Please design the plate that closes the top of a toy robot's body and holds its two side plates down. All positions are from the motor's axis, heights from the lower deck's top.

- Side plates: 1.8 to 2.2 mm thick, inner faces 15 mm left and right. Their masts rise through your plate from 3 mm ahead to 19.5 mm behind. Shoulders at height 15.1 mm push on its underside from 12 mm ahead to 35.5 mm behind.
- Spacer: M3 thread, top at 15 mm, 20 mm behind.
- Two 0.7 mm leads rise about 33 mm behind, up to 8 mm off the middle. Both ends are already soldered, to the motor and to a 53 mm panel.
- Leg studs and their screw heads cross above, no lower than 18.1 mm, from 13.3 mm outward; moving pins pass 21.3 mm out.

A pull on the roof can lift one shoulder with 13 N. It lives outdoors in summer; 3,000 a year.

The leads decide the tail. A closed hole would have to pass the whole panel, so an 18 mm wide notch, open to the rear, lets them lie in sideways.

The plate is laser-cut from 2 mm acrylic. Its top comes to 17.1 mm, 1 mm under the leg studs' screw heads. The mast slots are 2.3 mm wide for the thickest sheet and 0.3 mm longer than the masts, since this deck needn't locate them. The single M3 screw pulls the plate down onto shoulders 0.1 mm taller than the spacer, and that clamps the side plates.

There is a 10 × 16 mm window over the motor. The strip left between it and the notch is 12.3 mm net of the screw hole. If that strip alone carried 13 N at 16 mm, it would see about 25 MPa, which acrylic bears for a short tug. The 40 mm width clears the moving pins.

CAD program (build123d, mm):

```python
"""Upper deck. From the motor's axis, x runs across and y to the rear; z = 0 is the underside, 15.1 mm above the lower deck's top."""

from build123d import *

SHEET = 2  # all plates
SHEET_TOL = 0.2  # extruded acrylic, ISO 7823-2; the slots take the thickest sheet
SLOT_PLAY = SHEET_TOL + 0.1
M3_HOLE = 3.2
DECK_W = 40
DECK_TAIL = 38.5
DECK_CORNER = 2
INNER_CORNER = 0.8
TAIL_NOTCH_W, TAIL_NOTCH_Y = 18, 29.5
UPPER_NOSE, UPPER_CHEEK = -18.5, -13.5  # the bowed front edge, at the middle and at the sides
WINDOW_W, WINDOW_FRONT, WINDOW_REAR = 10, -2, 14
SPACER_Y = 20
SIDE_X = 15  # inner face
MAST_FRONT = -3
MAST_REAR = 19.5
SIDES = RIGHT, LEFT = 1, -1


def corners(sketch, *points):
    """The sketch's vertices nearest to these points."""
    return [sketch.vertices().sort_by_distance((*p, 0))[0] for p in points]


def deck_outline(nose, cheek, slot_front, slot_rear, end_play):
    """The deck's plan without its window: bowed nose, notched tail, the side plates' slots and the spacer's hole."""
    half, notch = DECK_W / 2, TAIL_NOTCH_W / 2
    with BuildSketch() as outline:
        with BuildLine():
            ThreePointArc((-half, cheek), (0, nose), (half, cheek))
            Polyline((half, cheek), (half, DECK_TAIL), (notch, DECK_TAIL), (notch, TAIL_NOTCH_Y), (-notch, TAIL_NOTCH_Y),
                     (-notch, DECK_TAIL), (-half, DECK_TAIL), (-half, cheek))
        make_face()
        fillet(corners(outline, *[(s * x, y) for s in SIDES for x, y in ((half, cheek), (half, DECK_TAIL), (notch, DECK_TAIL))]), DECK_CORNER)
        fillet(corners(outline, *[(s * notch, TAIL_NOTCH_Y) for s in SIDES]), INNER_CORNER)
        with Locations(*[(s * (SIDE_X + SHEET / 2), (slot_front + slot_rear) / 2) for s in SIDES]):
            Rectangle(SHEET + SLOT_PLAY, slot_rear - slot_front + end_play, mode=Mode.SUBTRACT)
        with Locations((0, SPACER_Y)):
            Circle(M3_HOLE / 2, mode=Mode.SUBTRACT)
    return outline.sketch


outline = deck_outline(UPPER_NOSE, UPPER_CHEEK, MAST_FRONT, MAST_REAR, SLOT_PLAY)
with BuildPart() as deck:
    with BuildSketch():
        add(outline)
        with Locations((0, (WINDOW_FRONT + WINDOW_REAR) / 2)):
            RectangleRounded(WINDOW_W, WINDOW_REAR - WINDOW_FRONT, INNER_CORNER, mode=Mode.SUBTRACT)
    extrude(amount=SHEET)

result = deck.part
```
